- Props a closed breaker's main shaft against its springs until a release pushes the latch away.
- Datum: pivot axis, a hardened 12 mm journal with a needle bearing 12 x 16 x 8 mm.
- The shaft's roller, 20 mm in diameter and running on needles, rests 58.3 mm away, 5° forward of straight down. It sits between cheeks 10.5 mm apart that stand 0.5 mm proud of it.
- Above the pivot: a 10 mm stop pin, centred 11 mm forward and 16.5 mm up; a return spring pushing forward at 31 mm.
- Pushing backward: the release rod at 25 mm, with 5 mm of stroke and about 30 N; an overcurrent finger at 28 to 34 mm.
- Load, from three contact links and the opening spring: (3 × 2.2 kN × 7.6 mm + 0.49 kN × 44 mm) / 50 mm = 1.4 kN.
- 10,000 operations; 1,500 a year.

About 30 N must free a prop that carries 1.4 kN. So the prop's end is an arc of 48.3 mm radius about the pivot: the load points at the axis, and turning the latch does not lift the roller. With needles in both the hub and the roller, I expect 19 to 27 N at the rod, still to be tested.

The prop is 12 mm wide and reaches 6 mm past the roller's centre. To clear that, the rod moves 6 × 25 / 48.3 = 3.1 mm of its 5 mm.

At 8 mm thick the latch enters between the roller's cheeks with 1.25 mm to spare on each side. The paddle is 37 mm high, enough for rod, finger and spring; a 4 mm hole in its back takes the spring's peg.

On 8 mm of width the roller presses with about 0.9 GPa, so the steel is 16MnCr5, case hardened. The flat shape is cut by laser; bore and arc are ground after hardening, the arc by swinging the latch about its bore.

CAD program (OpenSCAD, mm):

```openscad
// Trip latch. Props the main shaft's roller with 1400 N. Its face is an arc about its pivot, and latch and roller both run on needles, so 19 to 27 N on the paddle should free it.
// Drawn flat, with the pivot axis on z: x points forward, y up.

$fn = 96;
eps = 0.01;

function polar(centre, radius, angle) = centre + radius * [cos(angle), sin(angle)];
function heading(start, end) = atan2(end[1] - start[1], end[0] - start[0]);

ROOT_R = 1;
SEAT_TIGHT = 0.02;
MAIN = [168, 168];
SWING = 50;
ROLLER_D = 20;
LATCH = [212.5, 232];
LATCH_T = 8;
LATCH_HUB_R = 12;
LATCH_BITE = 6;
OVERTRAVEL = 1.6;
LATCH_CRANK = [50, 55];
PROP_SEAT = polar(MAIN, LATCH_CRANK[0], LATCH_CRANK[1] - SWING);
PROP_REACH = norm(PROP_SEAT - LATCH) - ROLLER_D / 2 - OVERTRAVEL;
PADDLE = [-14, 6, 37];
PADDLE_R = 2;
PROP_W = 12;
LATCH_BEARING_D = 16;
SEAT = [172, 263];
SPRING_PEG = [4, 12];
SPRING_PEG_SEAT = 9;
SPRING_PEG_AT = [SEAT[1] - LATCH[1], 0];

// The paddle that the release pushes, with one rounded corner.
module paddle() {
    back = PADDLE[0];
    face = PADDLE[1];
    high = PADDLE[2];
    hull() {
        polygon([
            [face, 0], [face, high - PADDLE_R], [face - PADDLE_R, high],
            [back, high], [back, high / 2], [-face, 0]
        ]);
        translate([face - PADDLE_R, high - PADDLE_R]) circle(PADDLE_R);
    }
}

// The arm, along the line to the roller's seat.
module arm() {
    rotate(heading(LATCH, PROP_SEAT))
        translate([0, -LATCH_BITE])
            square([PROP_REACH + PROP_W, PROP_W]);
}

// A hub, the paddle and the arm, with fillets at their roots.
module latch_profile() {
    offset(r = -ROOT_R) offset(delta = ROOT_R) {
        circle(LATCH_HUB_R);
        paddle();
        arm();
    }
}

difference() {
    linear_extrude(LATCH_T, center = true)
        intersection() {
            latch_profile();
            circle(PROP_REACH, $fn = 360);
        }

    cylinder(d = LATCH_BEARING_D - SEAT_TIGHT, h = LATCH_T + 2 * eps, center = true);

    // for the peg that the spring sits on
    translate([PADDLE[0] - eps, SPRING_PEG_AT[0], SPRING_PEG_AT[1]])
        rotate([0, 90, 0])
            cylinder(d = SPRING_PEG[0], h = SPRING_PEG_SEAT + eps);
}
```
